Behind the side covers of a pile turner, chain wheels and hydraulic cylinders hang on short axles that stand out from steel plates on one side only. One axle design should serve all eight places in a machine; 160 are needed a year.

Measured from the plate's face:
- Four places carry a chain wheel and two a cylinder eye, each 50 mm wide with a 35 mm bore and centred at 36 mm. The plate is 10 mm thick.
- Two places carry a cylinder's rod eye, 30 mm wide with a 35 mm bore, centred at 30 mm. The plate is 20 mm thick, and another plate faces it at 66 mm.
- Every plate has a 30.3 mm hole for locating the axle.
- Worst load: 20 kN across the axle at a chain wheel.
- Wheels and the 50 mm eyes must be secured at the free end, yet come off for service.

Eight places with one 35 mm bore allow one turned part. It has to be welded to structural plate, so I choose S355 rather than a harder steel that would need preheating.

A 30 mm spigot, 10 mm long, centres it in the plate. A collar of 48 x 10 mm sits on the face, gives the weld a round edge and keeps the wheel clear of the bead. The journal is 34.94 mm in diameter for running clearance and 52 mm long. A 50 mm wheel centred at 36 mm thus has 1 mm of play at each side. The axle ends at 62 mm, 4 mm short of the facing plate.

At the collar, 20 kN acts on a 26 mm lever. That is 520 N m, or 124 MPa in the journal, little more than a third of yield.

The free end has an M10 thread 24 mm deep for a screw and washer. The two places with a facing plate can do without them.

The model, in CadQuery:

```python
"""Stub axle."""

import cadquery as cq

RUN = 0.06  # taken off a shaft that runs in its bore
STUB_D, STUB_LENGTH, STUB_COLLAR, STUB_SPIGOT = 35, 52, (48, 10), (30, 10)

STUB_END = STUB_COLLAR[1] + STUB_LENGTH
STUB_PROFILE = [((STUB_D - RUN) / 2 - 1, STUB_END), ((STUB_D - RUN) / 2, STUB_END - 1), ((STUB_D - RUN) / 2, STUB_COLLAR[1]), (STUB_COLLAR[0] / 2, STUB_COLLAR[1]),
                (STUB_COLLAR[0] / 2, 0), (STUB_SPIGOT[0] / 2, 0), (STUB_SPIGOT[0] / 2, 1 - STUB_SPIGOT[1]), (STUB_SPIGOT[0] / 2 - 1, -STUB_SPIGOT[1])]
STUB_THREAD = (24, 29)

result = (
    cq.Workplane("XZ")
    .polyline([(0, STUB_END), *STUB_PROFILE, (0, -STUB_SPIGOT[1])])
    .close()
    .revolve(360, (0, 0, 0), (0, 1, 0))
    .faces(">Z")
    .workplane(origin=(0, 0, STUB_END))
    .hole(10, STUB_THREAD[0])
    .faces(">Z")
    .workplane(origin=(0, 0, STUB_END))
    .hole(8.5, STUB_THREAD[1])
)
```
